Each suspension hub of our rover swings on two ball bearings, and needs its two ends closed. The same end pieces also hold the hub's balance lever. We use four a year.

All sizes are from the pivot axis. The hub's end face is flat, 54 mm high, with four M4 threads on a 46 mm circle at 45 degrees. The bearing lies flush in it: 37 mm outside, with an inner ring up to 28.8 mm that must stay free. A part of the axle 28.5 mm across passes through.

The lever sits below the hub, between the two end pieces. It is 20 mm wide and has M5 threads 36 and 53 mm below the axis. At 153 mm below, a link pulls it sideways with 550 N, of which up to 360 N reaches one end piece. Play in this joint must stay under 0.3 mm.

One flat piece can do both jobs, so I laser-cut it from 3 mm aluminium: a disc of 28 mm radius with a tab that runs 61 mm down.

The centre hole is 34 mm. It covers 1.5 mm of the bearing's outer ring all round and keeps clear of the inner ring and the axle.

The lever decides the rest. A cap takes up to 360 N at 153 mm, so its lower screw sees 360 × (153 − 36) / 17 = 2.5 kN in shear. On 5 × 3 mm of hole wall that is 165 MPa, which the alloy bears. The tab is 28 mm wide. Where it meets the disc it bends with 46 N m, about 118 MPa.

Screws in normal clearance holes would let the lever rock. These two holes are therefore reamed to 5.1 mm, while the four for the hub stay at 4.5 mm for M4.

The part in CadQuery (millimetres):

```python
"""Pivot cap."""

import cadquery as cq

CLEAR = {2: 2.4, 3: 3.4, 4: 4.5, 5: 5.5, 6: 6.6, 8: 9}  # ISO 273 clearance holes
BOSS_R = 27
CAP_T = 3
CAP_PCD = 46
LEVER_SCREWS = (-36, -53)
ORIGIN = (0, 0, 0)

tab_length = 8 - LEVER_SCREWS[1]
tab = (
    cq.Workplane("XY")
    .center(0, -tab_length / 2)
    .rect(2 * 14, tab_length)
    .extrude(CAP_T)
    .edges("|Z")
    .fillet(3)
)

result = (
    cq.Workplane("XY")
    .circle(BOSS_R + 1)
    .extrude(CAP_T)
    .union(tab)
    .faces(">Z")
    .workplane(origin=ORIGIN)
    .hole(34)
    .faces(">Z")
    .workplane(origin=ORIGIN)
    .polarArray(CAP_PCD / 2, 45, 360, 4)
    .hole(CLEAR[4])
    .faces(">Z")
    .workplane(origin=ORIGIN)
    .pushPoints([(0, z) for z in LEVER_SCREWS])
    .hole(5.1)  # reamed: the screws work in shear
)
```
